The rear half of a planet carrier in a robot joint supports the back ends of the planet pins and passes their load to the front half. Depths run back from the joint with that half.

- Front half: flat face at 0; three M3 screws on 27 mm, reaching 8 deep.
- Three planets between the pins' ends: 20 across, on a radius of 14.25, midway between the screws. With washers they need depth 0 to 8.
- Pins: hardened, 4 mm, to depth 12; 234 N each at this end.
- Carrier bearing: 35 bore, depth 9 to 14, inner-ring land 37.5.
- Sun shaft's bearing: 16 outside, depth 8 to 13, free to slide. A wave washer of 15.7 outside and 0.4 fitted height pushes it forward.
- Rotor hub: 10 across, passing through from behind; its disc starts at 15.7.
- Ring gear round it: 46.5 inside.
- 1,500 pieces a year.

A plate with three posts does it in one piece. It is turned from 7075-T6, and three 21 mm pockets are milled for the planets, 0.5 mm clear of their tips. What stays between them is the posts, 8.0 mm wide at the screws' circle, with 1.9 mm of metal between each M3 thread and the nearest pocket.

The pin holes are reamed to 3.99 mm for a press fit and vented by 2 mm holes to the back. The sun's bearing must line up with its partner in the front half, so its seat is bored in the set-up that makes the pin holes.

That seat is 16.01 mm, because the outer ring has to slide under the washer. Behind it a lip with a 12.6 mm hole holds the washer and lets the 10 mm hub through. The outside is 34.98 mm for a bonded slip fit, with a 37.5 mm shoulder against the carrier bearing.

The model, in CadQuery:

```python
"""Counter carrier. z runs forward along the axis; the joint with the front half, depth 0, is at z = 32."""

from math import hypot, radians, tan
import cadquery as cq

LENGTH = 40
EDGE, LEAD_IN = 0.2, 0.4  # broken edges; chamfers of seats and spigots
RING_PLAY = 0.02  # rings in or on aluminium slide home, and are bonded with retaining compound for 200 C
FLOAT_PLAY = 0.01  # the rotor bearing's outer ring floats in a G6 bore
PIN_PRESS = 0.01
PITCH = {2: 0.4, 2.5: 0.45, 3: 0.5, 4: 0.7}
Z_CARRIER = 17.3
Z_REAR_BEARING = 18
Z_GEARS = 24
Z_FLANGE = 32
CARRIER_BEARING = (35, 44, 5, 37.5, 41)  # 6707Z
ROTOR_BEARING = (8, 16, 5, 10, 14)  # 688Z
Z_ROTOR_BEARING = Z_GEARS - ROTOR_BEARING[2]
WAVE_FITTED = 0.4
WAVE_LIP_BORE = 12.6
Z_WAVE = Z_ROTOR_BEARING - WAVE_FITTED
FLANGE_D, SHOULDER_D = CARRIER_BEARING[0] - RING_PLAY, CARRIER_BEARING[3]
TIE_PCD, TIE_ANGLE, TIE_M = 27, 60, 3
VENT_D = 2
TIE_DEPTH = 9
MODULE = 0.5
SUN_TEETH = 19
PLANET_TEETH = 38
PLANETS = 3
ORBIT_R = MODULE * (SUN_TEETH + PLANET_TEETH) / 2
PIN_D = 4
PIN_L = 16
PIN_HOLE = PIN_D - PIN_PRESS
Z_PIN = (Z_GEARS + Z_FLANGE - PIN_L) / 2
POST_BORE, PLANET_ROOM_D = 17, 21  # counter-carrier


def chamfered(corners):
    """Points of an outline; a third number chamfers that corner."""
    points = []
    for k, (u, v, *size) in enumerate(corners):
        if not size:
            points.append((u, v))
            continue
        for a, b, *_ in (corners[k - 1], corners[(k + 1) % len(corners)]):
            share = size[0] / hypot(a - u, b - v)
            points.append((u + (a - u) * share, v + (b - v) * share))
    return points


def turned(*corners):
    """Turned shape from the corners of its half section (diameter, z, chamfer)."""
    outline = chamfered([(d / 2, *rest) for d, *rest in corners])
    return cq.Workplane("XZ").polyline(outline).close().revolve(360, (0, 0, 0), (0, 1, 0))


def seat_of(bearing, play=RING_PLAY):
    """Bore that takes the outer ring, and the bore of the shoulder behind it."""
    return bearing[1] + play, bearing[4]


def drill_point(d):
    return d / 2 / tan(radians(59))


def core_depth(size, depth):
    """Depth of the full core hole under a blind thread."""
    return round(depth + 1.6 * PITCH[size], 1)


def blind_thread(size, depth, mouth):
    """What drill, countersink and tap take out below z = 0."""
    core, deep = size - PITCH[size], core_depth(size, depth)
    rim = [(mouth, 0), (size, (size - mouth) / 2)] if mouth > size else [(size, 0)]
    return turned((0, 0), *rim, (size, -depth), (core, -depth), (core, -deep), (0, -deep - drill_point(core)))


seat, lip = seat_of(ROTOR_BEARING, FLOAT_PLAY)[0], WAVE_LIP_BORE
shoulder = Z_REAR_BEARING + CARRIER_BEARING[2]
carrier = turned(
    (lip, Z_CARRIER, EDGE), (FLANGE_D, Z_CARRIER, LEAD_IN), (FLANGE_D, shoulder), (SHOULDER_D, shoulder), (SHOULDER_D, Z_FLANGE, EDGE),
    (POST_BORE, Z_FLANGE, EDGE), (POST_BORE, Z_GEARS + (POST_BORE - seat) / 4), (seat, Z_GEARS - (POST_BORE - seat) / 4),
    (seat, Z_WAVE), (lip, Z_WAVE))

# Room for the planets leaves three posts
carrier = (
    carrier.copyWorkplane(cq.Workplane("XY", origin=(0, 0, Z_GEARS)))
    .polarArray(ORBIT_R, 0, 360, PLANETS)
    .circle(PLANET_ROOM_D / 2)
    .cutBlind(LENGTH)
    .polarArray(ORBIT_R, 0, 360, PLANETS)
    .cskHole(PIN_HOLE, PIN_D + 2 * LEAD_IN, 90, Z_GEARS - Z_PIN)
    .polarArray(ORBIT_R, 0, 360, PLANETS)
    .hole(VENT_D)
)

thread = blind_thread(TIE_M, TIE_DEPTH, TIE_M + EDGE).val()
carrier = (
    carrier.copyWorkplane(cq.Workplane("XY", origin=(0, 0, Z_FLANGE)))
    .polarArray(TIE_PCD / 2, TIE_ANGLE, 360, PLANETS)
    .cutEach(lambda loc: thread.moved(loc), True)
)

result = carrier
```
